Design the rail across the rear of a ballasted base, 150 a year, which also houses two sliding legs. Each leg is 40 mm square with 4 mm corner radii and pulls out of its end of the rail by 170 mm. Pushed in, its foot stands 370 mm from the rail's middle, and a 32 mm round boss welded under the leg must enter the rail from the end. An M8 weld nut with a 10.3 mm spigot sits on the outer face at 370 mm, 1 mm above centre, for a clamping knob. A valve with an M12 × 1 neck feels the leg through the inner face at 165 mm. The frame is 790 mm wide and its rails are 50 mm high. Pulled out, a leg pries upward at the mouth with 10 kN; a yoke welded over the mouth takes that.

A square hollow section is rail and leg guide in one. I take 50 × 50 × 4 mm in S355: its 42 mm bore leaves the 40 mm leg 2 mm of play, enough for paint and dust; the knob clamps that play out sideways, and the load on the foot takes it up in height. It is sawn to 790 mm, the width of the frame.

The boss needs a way in, so the bottom wall is opened at each end by a milled slot 41 mm wide, with its round end centred at 370 mm from the middle and its other end open. Two overlapping 40 mm holes, at 370 and 389 mm, would be simpler, but only 35 mm wide at their waist. That passes the bare 32 mm boss but not the weld round its top: even a 3 mm fillet is 38 mm across, 3 mm too wide, and the leg would stop short of home. The leg can lie 1 mm off the middle, so the weld reaches 16 + 3 + 1 = 20 mm to that side, and the slot's edge at 20.5 mm clears it by 0.5 mm. I ask the leg's designer to keep the fillet to 3 mm at most. The slot is no wider because the bore's walls stand at 21 mm, and the cutter should not thin them.

Each side also has a 10.5 mm hole in the outer face for the weld nut's spigot and an M12 × 1 thread in the inner face for the valve's neck. All the holes are square to a face, so plain milling, drilling and tapping finish the part.

The model, in CadQuery:

```python
"""Rear rail. The sleeve of two legs; its outer face looks toward -y."""

import cadquery as cq

M12_FINE_D = 12
RAIL_W, RAIL_H, RAIL_WALL = 50, 50, 4  # hollow section; its corner radius is twice the wall
FOOT_X = 370
RAIL_Z = 170
FRAME_SIDE = FOOT_X + RAIL_W / 2
LEG_W = 40
LEG_L = 390
LEG_TRAVEL = 170
LEG_PLAY = RAIL_W - 2 * RAIL_WALL - LEG_W
LEG_Z = RAIL_Z + LEG_PLAY / 2
MOUTH_W = 41  # passes a foot's boss with a 3 mm weld round it
LEG_VALVE_X = FRAME_SIDE - LEG_L + LEG_TRAVEL - 10
KNOB_NUT_HOLE = 10.5  # DIN 929


def hollow_section(w, h, wall, length):
    outer = cq.Workplane("XY").box(length, w, h).edges("|X").fillet(2 * wall)
    inner = cq.Workplane("XY").box(length, w - 2 * wall, h - 2 * wall).edges("|X").fillet(wall)
    return outer.cut(inner)


# the feet's bosses run into these mouths, which are open at the rail's ends
mouths = (
    cq.Workplane("XY")
    .pushPoints([(-FRAME_SIDE, 0), (FRAME_SIDE, 0)])
    .slot2D(2 * (FRAME_SIDE - FOOT_X) + MOUTH_W, MOUTH_W)
    .extrude(-RAIL_H)
)
knob_holes = (
    cq.Workplane("XZ", origin=(0, -RAIL_W / 2, LEG_Z - RAIL_Z))
    .pushPoints([(-FOOT_X, 0), (FOOT_X, 0)])
    .circle(KNOB_NUT_HOLE / 2)
    .extrude(-(RAIL_WALL + 1))
)
valve_holes = (
    cq.Workplane("XZ", origin=(0, RAIL_W / 2, 0))
    .pushPoints([(-LEG_VALVE_X, 0), (LEG_VALVE_X, 0)])
    .circle(M12_FINE_D / 2)
    .extrude(RAIL_WALL + 1)
)

rail = (
    hollow_section(RAIL_W, RAIL_H, RAIL_WALL, 2 * FRAME_SIDE)
    .cut(mouths)
    .cut(knob_holes)
    .cut(valve_holes)
)

result = rail
```
